A walking robot of up to 12 kg needs grip under its two printed feet. The datum is the point under the ankle; x points across the foot, y to the heel, in mm.

- Foot: underside flat, its edge about 1 inside a plan that runs from x −53 to 57 and y −157 to 102, with a rounded outline that is not the same on its two sides. The left and right feet are mirror images.
- The underside is open: a rim about 3 wide and ribs 2 thick, 28 apart across the foot and two along it, 39 apart, carry the load.
- Load: the whole robot on one foot, 118 N, also on the toe alone as it pushes off.
- Ground: dry classroom floor, sloping up to 5°.
- The pad may add at most 3 to the foot's height.
- It must be replaceable when worn.
- 60 a year.

Grip and wear call for rubber. At 2 thick it spans the openings between the ribs and adds little height or spring under the ankle, which would make a standing robot sway.

The outline follows the foot's plan, scaled to come in by 3 at the ends and sides and by 2.4 to 3.7 between them, so the pad is about 105 wide and 253 long. Its edge then stays inside the foot's own edge, and almost the full length still works at heel and toe. But the pad stands its full 2 below the foot, so a shuffling step can still catch its edge and peel it.

The pad is flat and has no marked side. One shape serves both feet: turned over, the left pad is the right one.

It is cut by laser from sheet, which needs no die for 60 a year, and glued on, so a worn pad can be peeled off and replaced. It overlaps the rim by only about 0.5 at the narrowest, where a pad laid 0.5 askew misses it. So the pad must be drawn in by 2 instead of 3, which makes the narrowest overlap about 1.4 and still keeps its edge inside the foot's. The ribs are narrow too, so even then the glue has little area and the bond has to be tested under the toe's push and in a shuffling step.

The model, in CadQuery:

```python
"""Sole pad. Cut flat, so one shape turned over serves both feet.

Drawn as the left foot's, with the origin under the ankle and z = 0 at mid-thickness."""

import math
from itertools import accumulate
import cadquery as cq

PAD = 2
FOOT_PLAN = [(-53, -134), (-43, -152), (-12, -157), (24, -151), (50, -135), (57, -105), (56, -55), (50, 0), (41, 42), (19, 86), (-7, 102), (-30, 86), (-41, 38), (-44, -10), (-47, -62), (-53, -106)]


def foot_points(inset):
    """The foot's plan, scaled so that its length and width lose inset at each end."""
    (x0, x1), (y0, y1) = ((min(v), max(v)) for v in zip(*FOOT_PLAN))
    shrink = lambda v, a, b: (a + b) / 2 + (v - (a + b) / 2) * (1 - 2 * inset / (b - a))
    return [(shrink(x, x0, x1), shrink(y, y0, y1)) for x, y in FOOT_PLAN]


def foot_outline(inset):
    parameters = [0, *accumulate(math.dist(a, b) for a, b in zip(FOOT_PLAN, FOOT_PLAN[1:] + FOOT_PLAN[:1]))]
    return cq.Workplane("XY").spline(foot_points(inset), periodic=True, parameters=parameters, makeWire=True)


pad = foot_outline(3).extrude(PAD / 2, both=True)

result = pad
```
